This pulley takes the drive from a robot's gearbox to its wheels. It slides onto a hexagonal steel shaft, 12.7 mm across flats, and drives an HTD 5M belt, 15 mm wide. The ratio calls for 39 teeth.

Measure along the shaft from the outer face of its bearing's inner ring.
- That ring is 18.4 mm across; the ring around it stands still and must not be touched.
- The belt's centre lies 27 mm out.
- A second belt passes under the shaft, from 2 to 17 mm out. Its back runs 19 mm from the shaft's axis and must not be touched.
- The shaft ends 36.9 mm out. An 18 mm washer under an end screw seats on the shaft's end and keeps the pulley on.

The other pulley on this belt has flanges on both sides. Torque reaches 8.1 N m and reverses many times in a match. Two a year.

The torque reverses in a small hexagon, where a soft bore would wear loose, so I choose aluminium. At 8.1 N m the belt pulls 8.1 / 0.031 = 261 N.

The blank is turned and the hexagon broached with 0.15 mm of play. For two pieces a small end mill can follow the grooves; their 1.65 mm root radius lets a 3 mm cutter in.

The part is 36.6 mm long, 0.3 mm less than the shaft, so the washer seats on the shaft and does not clamp the pulley. The 16 mm toothed lane lies at the outer end behind a single 1.5 mm flange. The partner's two flanges hold the belt the other way, and the open side lets the end mill run out.

A 22 mm hub bridges the distance to the bearing and clears the second belt by 8 mm. Its last millimetre narrows to 18 mm, so it touches only the turning ring.

The model, in FreeCAD:

```python
"""Gearbox pulley. z = 0 is its flanged outer end; the bearing's inner ring lies at the other end, z = 36.56."""

import math
import FreeCAD as App
import Part
from FreeCAD import Vector

INCH = 25.4
PITCH = INCH
CHANNEL_W = 25.4
HOLE_LINE = CHANNEL_W / 2
INNER_Y = 6 * PITCH
BAY_IN = INNER_Y + HOLE_LINE
WHEEL_Y = 225
HUB_W = 34
BELT_PITCH = 5
PITCH_LINE = 0.57
GEARBOX_TEETH = 39
GEARBOX_PULLEY_R = GEARBOX_TEETH * BELT_PITCH / math.tau - PITCH_LINE
GROOVE_R, GROOVE_DEPTH, GROOVE_FLANK, GROOVE_TIP_R = 1.65, 2.2, 6, 0.5  # the HTD 5M groove: root, depth, lean of the flanks, tips
LANE_W = 16
FLANGE_T = 1.5
FLANGE_RISE = 3.5
LANE_STEP = LANE_W + FLANGE_T
HEX_BEARING = (12.7, 28.575, 7.94)
BEARING_LIP = 1.6
OUTPUT_HEX = 12.7
HEX_PLAY = 0.15
DRIVE_HUB_D, DRIVE_NOSE_D = 22, 18
DRIVE_PULLEY_IN = BEARING_LIP - HEX_BEARING[2]
DRIVE_PULLEY_OUT = BAY_IN - (WHEEL_Y - HUB_W / 2)
DRIVE_PULLEY_L = DRIVE_PULLEY_IN - DRIVE_PULLEY_OUT


def polar(radius, angle, centre=(0, 0)):
    return centre[0] + radius * math.cos(math.radians(angle)), centre[1] + radius * math.sin(math.radians(angle))


def boss(d, low, high):
    return Part.makeCylinder(d / 2, high - low, Vector(0, 0, low))


def hexagon(across_flats, z=0):
    corners = [Vector(*polar(across_flats / math.sqrt(3), 60 * k), z) for k in range(6)]
    return Part.Face(Part.makePolygon(corners + corners[:1]))


def toothed_lane(radius, teeth, z):
    lean = 90 + GROOVE_FLANK
    step = 360 / teeth
    centre = radius - GROOVE_DEPTH + GROOVE_R

    # The tip's rounding touches both the flank and the outer circle
    reach = centre * math.cos(math.radians(lean)) + GROOVE_R + GROOVE_TIP_R
    tip_angle = lean - math.degrees(math.acos(reach / (radius - GROOVE_TIP_R)))
    tip = polar(radius - GROOVE_TIP_R, tip_angle)

    # One side of the groove, from its root to the outer circle
    side = [
        polar(GROOVE_R, lean, (centre, 0)),
        polar(GROOVE_TIP_R, lean - 180, tip),
        polar(GROOVE_TIP_R, (lean - 180 + tip_angle) / 2, tip),
        polar(radius, tip_angle),
    ]
    root, flank, middle, top = [Vector(u, v, z) for u, v in side]
    root_2, flank_2, middle_2, top_2 = [Vector(u, -v, z) for u, v in side]

    tooth = [
        Part.Arc(top_2, middle_2, flank_2).toShape(),
        Part.LineSegment(flank_2, root_2).toShape(),
        Part.Arc(root_2, Vector(centre - GROOVE_R, 0, z), root).toShape(),
        Part.LineSegment(root, flank).toShape(),
        Part.Arc(flank, middle, top).toShape(),
        Part.Arc(
            top,
            Vector(*polar(radius, step / 2), z),
            Vector(*polar(radius, step - tip_angle), z),
        ).toShape(),
    ]
    edges = [edge.rotated(Vector(0, 0, 0), Vector(0, 0, 1), step * k) for k in range(teeth) for edge in tooth]
    return Part.Face(Part.Wire(edges))


piece = boss(2 * (GEARBOX_PULLEY_R + FLANGE_RISE), 0, FLANGE_T)
piece = piece.multiFuse([
    toothed_lane(GEARBOX_PULLEY_R, GEARBOX_TEETH, FLANGE_T).extrude(Vector(0, 0, LANE_W)),
    boss(DRIVE_HUB_D, LANE_STEP, DRIVE_PULLEY_L - 1),
    boss(DRIVE_NOSE_D, LANE_STEP, DRIVE_PULLEY_L),
]).removeSplitter()
piece = piece.cut(hexagon(OUTPUT_HEX + HEX_PLAY).extrude(Vector(0, 0, DRIVE_PULLEY_L))).removeSplitter()

result = piece
Part.show(result)
```
